Please design the plate that joins a weighing head to the tool hanging under it.

All positions are from its centre. Below is the flat top of a steel arm, 150 x 120 mm with an 8 mm wall, held by four M10 x 20 screws from inside the arm at ±55 and ±35 mm. Above stand four hardened guide rods, 20 mm across, at ±30 and ±30 mm, each with an M10 thread in its end. They must stand square and parallel, for they run in ball bushes. In the middle sits a clevis, 40 x 30 mm, also with an M10 thread, which leads to the load cell. The arm's top has openings under the rods and the clevis for screw heads.

The clevis pulls up with 1.65 kN, and the rods bring a moment of up to 700 N m in a jolt. It works indoors in a food plant and is wiped down. We need 20 a year.

The plate passes the tool's whole weight from four outer screws to one in the middle, and keeps the rods parallel. It covers the arm's top, 150 x 120 mm, and is cut by laser from stainless plate.

The thickness follows from the screws. A 20 mm screw passes the 8 mm wall and fills 12 mm of thread, so the plate is 12 mm thick. As a beam over 110 mm it bears 1,650 x 110 / 4 = 45 N m. Across the middle hole that is about 17 MPa. In a jolt, 5 kN on each screw bends it to about 130 MPa at the rods' seats.

Each rod stands in a seat 20 mm wide and 4 mm deep and is drawn down by a screw through an 11 mm hole. The seats place the rods, not the loose screw holes. All seats and holes are machined in one set-up, so their pitch matches from rod to rod.

The part in build123d (millimetres):

```python
"""Weigh plate."""

from build123d import *

PLATE_W, PLATE_D, WEIGH_T = 150, 120, 12
PLATE_SCREWS = [(x, y) for x in (-55, 55) for y in (-35, 35)]  # from below
WEIGH_RODS = [(x, y) for x in (-30, 30) for y in (-30, 30)]
WEIGH_ROD_D = 20
WEIGH_ROD_SEAT = 4
CLEARANCE = {3: 3.4, 4: 4.5, 5: 5.5, 6: 6.6, 8: 9, 10: 11, 12: 13.5, 16: 17.5}
Z = Vector(0, 0, 1)
BELOW = (Align.CENTER, Align.CENTER, Align.MAX)


def facing(at, way, x=None):
    """A place whose z points along way."""
    return Location(Plane(origin=at, x_dir=x, z_dir=way))


def places(points, way):
    return [facing(p, way) for p in points]


def holes(points, way, d, depth, lead=0.0):
    """Plain holes into the face that looks along way, with a 45 degree lead-in or countersink."""
    with Locations(*places(points, way)):
        Cylinder(d / 2, depth, align=BELOW, mode=Mode.SUBTRACT)
        if lead:
            Cone(d / 2, d / 2 + lead, lead, align=BELOW, mode=Mode.SUBTRACT)


def on(points, z):
    return [(x, y, z) for x, y in points]


with BuildPart() as plate:
    with BuildSketch():
        RectangleRounded(PLATE_W, PLATE_D, 8)
    extrude(amount=WEIGH_T)
    holes(on(WEIGH_RODS, WEIGH_T), Z, WEIGH_ROD_D, WEIGH_ROD_SEAT, lead=0.5)
    holes(on([*WEIGH_RODS, (0, 0)], WEIGH_T), Z, CLEARANCE[10], WEIGH_T)
    holes(on(PLATE_SCREWS, WEIGH_T), Z, 10, WEIGH_T)

result = plate.part
```
